- Covers the open face of a turning idler pulley, to keep stones and spray off its bearing. It stands still.
- Datum: the face of the bearing's inner ring, heights outward from it.
- Inner ring: 17 mm bore, 24.4 mm outside. A 17 mm post passes through it and ends at height 2.
- A bolt and washer clamp the shield on this ring with 20 kN.
- The turning pulley: hub from 36 to 47 mm diameter, up to height 1.5; rim 62.4 mm inside, ending at height 7.5. Nothing may touch it.
- Engine bay, up to 100 °C.
- Make 30,000 a year.

The shield has to touch the inner ring at the centre and close the pulley's mouth 7 mm further out, so it is a dished disc. DC01 sheet of 1 mm is blanked, drawn 6 mm deep, pierced and zinc-plated.

The dish's flat floor covers the inner ring and little more; from there the wall slopes up and clears the turning hub. Bends have radii of 2 to 3 mm so that the sheet doesn't thin or split.

The outer diameter is 58.6 mm, which leaves a gap of 1.9 mm to the rim. The flange lies 0.5 mm inside the pulley's edge, so a stone can't strike its rim from the side. The hole is 17.2 mm and centres on the post; it is pierced after forming, so drawing can't distort it.

The part in FreeCAD (millimetres):

```python
"""Dust shield."""

import math

import FreeCAD as App
import Part
from FreeCAD import Vector

BEARING_BORE = 17
SHIELD_D, SHEET, DISH_R = 58.6, 1, 19
DISH, DISH_FLAT_R, SHIELD_HOLE = 6, 12.9, BEARING_BORE + 0.2
hole = SHIELD_HOLE
diameter = SHIELD_D

# upper face of the sheet, from the hole to the rim
top = [
    (hole / 2, SHEET),
    (DISH_FLAT_R, SHEET),
    (DISH_R - 0.7, SHEET + 2.7),
    (DISH_R + 0.2, SHEET + DISH),
    (diameter / 2, SHEET + DISH),
]


def under(before, corner, after):
    """Corner of the lower face, one sheet thickness below the upper one."""
    a = math.atan2(corner[1] - before[1], corner[0] - before[0])
    b = math.atan2(after[1] - corner[1], after[0] - corner[0])
    reach = SHEET / math.cos((b - a) / 2)
    middle = (a + b) / 2
    return (corner[0] + reach * math.sin(middle), corner[1] - reach * math.cos(middle))


bottom = [
    (hole / 2, 0),
    *(under(*top[i - 1:i + 2]) for i in (1, 2, 3)),
    (diameter / 2, DISH),
]


def bend(before, corner, after, radius):
    """Start, middle and end of the arc that rounds a corner."""
    back = (before - corner).normalize()
    ahead = (after - corner).normalize()
    inward = (back + ahead).normalize()
    half = back.getAngle(ahead) / 2
    reach = radius / math.tan(half)
    return (
        corner + back * reach,
        corner + inward * (radius / math.sin(half) - radius),
        corner + ahead * reach,
    )


outline = [*bottom, *reversed(top), bottom[0]]
points = [Vector(x, 0, z) for x, z in outline]

# each bend has concentric radii, one sheet thickness apart
bends = dict(zip(top[1:4] + bottom[1:4], [2, 2, 3, 2 + SHEET, 2 + SHEET, 3 - SHEET]))

edges = []
last = points[0]
for i in range(1, len(points)):
    if outline[i] in bends:
        start, middle, end = bend(*points[i - 1:i + 2], bends[outline[i]])
        edges.append(Part.LineSegment(last, start).toShape())
        edges.append(Part.Arc(start, middle, end).toShape())
        last = end
    else:
        edges.append(Part.LineSegment(last, points[i]).toShape())
        last = points[i]

profile = Part.Face(Part.Wire(edges))
shield = profile.revolve(Vector(0, 0, 0), Vector(0, 0, 1), 360)

result = shield
Part.show(result)
```
